A printer option for a desktop unit comes as up to three boards, 284 mm wide and 190 high, with ears 11 high that make them 288 wide at the top. They need an upright place between the signal leads and the supply: 54 wide and 260 high. Datum is the chassis floor at the left of that room, midway front to back.

The boards run in bought guides, 127 long and 5 deep with a groove floor 2 from the wall, which snap into 1.5 mm sheet by two 4 mm pegs 111 apart; the ears rest on the guides' tops. Plastic bosses for 4.2 mm screws lie at x 33, y ±133, and an M4 earthing thread at x 20, y 0. The front wall must also offer an M4 thread for a board retainer at x 33, z 213, and both ends one for a cable clip at x 33, z 45. Keep it under 0.6 kg.

The boards set the width: 284, 1 mm of play and two groove floors of 2 mm make 289 between the end walls, and 292 outside. The rack is a back with two end walls, 52 deep and 225 high, open towards the supply.

In 1.5 mm aluminium it weighs about 0.4 kg; steel would be nearly three times that and break the limit. It is punched flat and bent. Each end wall stands on a foot of its own, which reaches the bosses, and the back has a separate floor for the earthing screw. No corner needs a weld.

Three guide places at x 13, 26.5 and 40 leave 13.5 from board to board. The upper peg gets a 4 mm hole and the lower one a 4 x 5 slot, which takes up the spread in the pegs' distance. The retainer and clip threads are clinch nuts at x 33, between two guides. The floor holes are 5 mm, because bends lie between them.

The part in FreeCAD (millimetres):

```python
"""Expansion rack."""

import math

import FreeCAD as App
import Part
from FreeCAD import Vector

T, BEND_R, NOTCH = 1.5, 2, 6  # sheet, inside radius, and how far flanges stop short of a corner
WIDE = {3: 3.7, 4: 5, 5: 6.5}  # where bends, welds or a long span lie between the screws
CLINCH_HOLE = {4: 5.4, 5: 6.4}
CAGE_D = 292
RACK_D = 52
RACK_H = 225
RACK_GUIDES = (13, 26.5, 40)
RACK_GUIDE_L = 127
RACK_GUIDE_Z = 140
RACK_SCREW_X, RACK_CLIP_Z, RACK_BOND_X = 33, 45, 20  # all its screws stand between two guides
RETAINER_HOLE = 12
GUIDE_PEG, GUIDE_SLOT = 4, 5  # a guide's upper peg snaps into a hole, its lower one into a slot of this length
WALL_FOOT = 22
FOOT_SCREW_Y = 133


def bent(foot, height, length):
    """An angle of bent sheet with its outer corner at the origin, reaching length / 2 to both sides of the XZ plane."""
    r = BEND_R + T
    outer = r - r * math.sqrt(0.5)
    inner = r - BEND_R * math.sqrt(0.5)

    def p(x, z):
        return Vector(x, -length / 2, z)

    profile = [
        Part.LineSegment(p(foot, 0), p(r, 0)),
        Part.Arc(p(r, 0), p(outer, outer), p(0, r)),
        Part.LineSegment(p(0, r), p(0, height)),
        Part.LineSegment(p(0, height), p(T, height)),
        Part.LineSegment(p(T, height), p(T, r)),
        Part.Arc(p(T, r), p(inner, inner), p(r, T)),
        Part.LineSegment(p(r, T), p(foot, T)),
        Part.LineSegment(p(foot, T), p(foot, 0)),
    ]
    wire = Part.Wire([g.toShape() for g in profile])
    return Part.Face(wire).extrude(Vector(0, length, 0))


def upright_edges(shape, x):
    return [
        e for e in shape.Edges
        if all(abs(v.X - x) < 1e-4 for v in e.Vertexes)
        and abs(e.Vertexes[0].Z - e.Vertexes[-1].Z) > 1
    ]


def guide_pegs(length):
    return (8 - length / 2, length / 2 - 8)


def peg_slot(x, z, y):
    """An upright slot around (x, z), cut from -y to y."""
    r = GUIDE_PEG / 2
    h = (GUIDE_SLOT - GUIDE_PEG) / 2

    def p(dx, dz):
        return Vector(x + dx, -y, z + dz)

    outline = [
        Part.LineSegment(p(r, -h), p(r, h)),
        Part.Arc(p(r, h), p(0, h + r), p(-r, h)),
        Part.LineSegment(p(-r, h), p(-r, -h)),
        Part.Arc(p(-r, -h), p(0, -h - r), p(r, -h)),
    ]
    wire = Part.Wire([g.toShape() for g in outline])
    return Part.Face(wire).extrude(Vector(0, 2 * y, 0))


def channel(depth, height, screws_x, guides, guide_l):
    """An upright back with a floor and two end walls, which stand on feet of their own; its origin is the middle of the back's foot."""
    y = CAGE_D / 2
    points = [(0, -y), (depth, -y), (depth, T - y), (T, T - y),
              (T, y - T), (depth, y - T), (depth, y), (0, y), (0, -y)]
    outline = Part.makePolygon([Vector(px, py, NOTCH) for px, py in points])
    walls = Part.Face(outline).extrude(Vector(0, 0, height - NOTCH))
    walls = walls.makeFillet(BEND_R, upright_edges(walls, T))
    walls = walls.makeFillet(BEND_R + T, upright_edges(walls, 0))

    floor = bent(depth - NOTCH, height, CAGE_D - 2 * WALL_FOOT - 2 * NOTCH)
    feet = []
    for side in (-1, 1):
        foot = bent(WALL_FOOT, height, depth - NOTCH)
        foot.Placement = App.Placement(
            Vector((depth + NOTCH) / 2, side * y, 0), App.Rotation(Vector(0, 0, 1), -side * 90)
        )
        feet.append(foot)
    body = walls.multiFuse([floor] + feet).removeSplitter()

    foot_holes = [
        Part.makeCylinder(WIDE[4] / 2, T, Vector(x, side * FOOT_SCREW_Y, 0))
        for x in screws_x for side in (-1, 1)
    ]
    lower, upper = guide_pegs(guide_l)
    peg_holes = [
        Part.makeCylinder(GUIDE_PEG / 2, 2 * y, Vector(x, -y, z + upper), Vector(0, 1, 0))
        for x, z in guides
    ]
    peg_slots = [peg_slot(x, z + lower, y) for x, z in guides]
    return body.cut(foot_holes + peg_holes + peg_slots)


rack = channel(RACK_D, RACK_H, [RACK_SCREW_X], [(x, RACK_GUIDE_Z) for x in RACK_GUIDES], RACK_GUIDE_L)
retainer_hole = Part.makeCylinder(
    CLINCH_HOLE[4] / 2,
    CAGE_D / 2,  # front wall only
    Vector(RACK_SCREW_X, -CAGE_D / 2, RACK_H - RETAINER_HOLE),
    Vector(0, 1, 0),
)
clip_holes = Part.makeCylinder(
    CLINCH_HOLE[4] / 2,
    CAGE_D,
    Vector(RACK_SCREW_X, -CAGE_D / 2, RACK_CLIP_Z),
    Vector(0, 1, 0),
)
bond_hole = Part.makeCylinder(WIDE[4] / 2, T, Vector(RACK_BOND_X, 0, 0))

result = rack.cut([retainer_hole, clip_holes, bond_hole]).removeSplitter()
Part.show(result)
```
